This is the upper half of the fork that joins two rotor branches to a folding arm's hinge. Datum: the fork's centre on the tubes' axis, x outward, z up. The branches are octagonal tubes, 22 mm square with 5 mm cut off each corner, at ±45°, starting 12 mm out. The lower half has M3 threads at 15, 21 and 31 mm along each branch and at x -14, -20 and -27.5. The hinge socket's face stands at x -39, its top at z 13.5 (10.9 back to x -45), its cheeks 27.2 mm apart. A 5 mm pivot pin crosses at x -39, z 19, in 7 mm bronze bushes with 2.4 mm flanges. A 5 mm lock pin crosses at x -44.2, z 31.3. It must block the arm when down and carry it at 75°; it stops at 105°. Six 3 mm leads pass inside; their two plugs, together 12.3 mm wide and 11.9 high, reach in from the socket to x -31. The pivot takes 0.6 kN. Make 200 a year.

Pivot, lock and stop all act on one lump above the tubes, so I mill the half and its knuckle from solid 7075. The half parts on the tubes' axis, and the octagonal seats are cut from there. They leave 0.05 mm for adhesive, and nine 3.2 mm holes take screws into the lower half. A 16 mm way, 7.5 deep, lets the leads through to the hinge.

The knuckle is 22 mm wide. With a bush flange on each side it fills 26.8 of the 27.2 mm between the cheeks. Its back leans 15° and passes 5.5 mm from the pivot, which serves twice. With the arm down, it stands 0.2 mm from the lock pin. At 105° it has turned flat and lands on the socket's top, also 5.5 mm under the pivot. The knuckle's front lies 8 mm from the pivot, so at 75° the pin slips in just before it and carries the arm.

The model, in CadQuery:

```python
"""Fork top. Its knuckle carries the pivot's bushes. The horn's sloping back stands at the lock pin in flight and lands on the socket at the stop; its front lies under that pin when the arm is parked."""

import math
import cadquery as cq

BRANCH_ANGLE = 45
TUBE = 22
TUBE_CHAMFER = 5
SLEEVE, SLEEVE_CHAMFER = 27, 6.5
SIDE_PLAY = 0.1
BOND = 0.05
TUBE_HOLE = 3.2
FORK_REACH, FORK_R, FORK_HEAD, FORK_RUN_OUT = 36, 3.5, -23, 12
FORK_BRANCH_SCREWS, FORK_STEM_SCREWS = (15, 21, 31), (-14, -20, -27.5)
WAY_HALF = 8
WAY_DEPTH = 7.5
HINGE_X = -39
PIVOT_Z = 19
FOLD = 105
KNUCKLE, KNUCKLE_HALF, HORN = 5.5, 11, 13.5
BUSH_D = 7
CHEEK_FRONT = -31


def turn(x, y, angle):
    """A point of the plan, turned about the fork's origin."""
    a = math.radians(angle)
    return x * math.cos(a) - y * math.sin(a), x * math.sin(a) + y * math.cos(a)


FORK_SCREWS = [(x, 0) for x in FORK_STEM_SCREWS] + [turn(x, 0, a) for a in (BRANCH_ANGLE, -BRANCH_ANGLE) for x in FORK_BRANCH_SCREWS]


def symmetric(half):
    return half + [(x, -y) for x, y in reversed(half) if y]


def channel(play=0.0):
    """The seat of the octagonal tube: it bears on floor and flanks, and is free at the sides."""
    wall, floor, flat = TUBE / 2 + SIDE_PLAY + play, TUBE / 2 + play, TUBE / 2 - TUBE_CHAMFER + play / 2
    knee = floor - (wall - flat)
    return [(wall, -knee), (wall, knee), (flat, floor), (-flat, floor), (-wall, knee), (-wall, -knee), (-flat, -floor), (flat, -floor)]


def block(x0, x1, y0, y1, z0, z1):
    return cq.Workplane("XY").box(x1 - x0, y1 - y0, z1 - z0, centered=False).translate((x0, y0, z0))


def fork_points(half, head, reach=FORK_REACH):
    """Plan of the Y, half wide; head widens the hinge's end, where the chamfers run out."""
    return symmetric([
        (half * math.sqrt(2), 0),
        turn(reach, -half, BRANCH_ANGLE),
        turn(reach, half, BRANCH_ANGLE),
        (-half * math.tan(math.radians(BRANCH_ANGLE / 2)), half),
        (FORK_HEAD, half),
        (FORK_HEAD, half + head),
        (HINGE_X, half + head),
    ])


def fork_half():
    """What the two halves of the fork share: the chamfered Y, the tubes' seats and the wire way."""
    half = SLEEVE / 2

    def ends(c):
        return c.x < FORK_HEAD - 1 or abs(abs(c.y) + c.x - FORK_REACH * math.sqrt(2)) < 0.01

    inner_corners = cq.selectors.BoxSelector((FORK_HEAD - 1, -half - 1, -1), (half * 1.5, half + 1, half + 1))
    fork = (
        cq.Workplane("XY")
        .polyline(fork_points(half, FORK_RUN_OUT)).close()
        .extrude(half)
        .edges("|Z").edges(inner_corners).fillet(FORK_R)
        .faces(">Z").edges().filter(lambda e: not ends(e.Center())).chamfer(SLEEVE_CHAMFER)
    )
    seat = channel(BOND)
    for side in (1, -1):
        y0, y1 = sorted((side * half, side * (half + FORK_RUN_OUT)))
        fork = fork.cut(block(HINGE_X, FORK_HEAD + FORK_R + 8, y0, y1, 0, half))
        tube = cq.Workplane("YZ").polyline(seat).close().extrude(FORK_REACH)
        fork = fork.cut(tube.rotate((0, 0, 0), (0, 0, 1), side * BRANCH_ANGLE))
    middle = (
        cq.Workplane("XZ")
        .polyline([(0, 0), (seat[0][0], 0), *seat[1:3], (0, seat[2][1])]).close()
        .revolve(360, (0, 0), (0, 1))
    )
    return fork.cut(middle).cut(block(HINGE_X, 0, -WAY_HALF, WAY_HALF, 0, WAY_DEPTH))


knuckle = block(HINGE_X - KNUCKLE, CHEEK_FRONT, -KNUCKLE_HALF, KNUCKLE_HALF, SLEEVE / 2, PIVOT_Z + HORN).edges("|Z").fillet(1.5)
horn_back = (
    block(-2 * KNUCKLE, -KNUCKLE, -SLEEVE, SLEEVE, -2, 2 * HORN)
    .rotate((0, 0, 0), (0, 1, 0), FOLD - 90)
    .translate((HINGE_X, 0, PIVOT_Z))
)
bush = cq.Workplane("XZ", origin=(HINGE_X, 0, PIVOT_Z)).circle(BUSH_D / 2).extrude(SLEEVE, both=True)
screws = cq.Workplane("XY").pushPoints(FORK_SCREWS).circle(TUBE_HOLE / 2).extrude(SLEEVE / 2)

result = fork_half().union(knuckle).cut(horn_back).cut(bush).cut(screws)
```
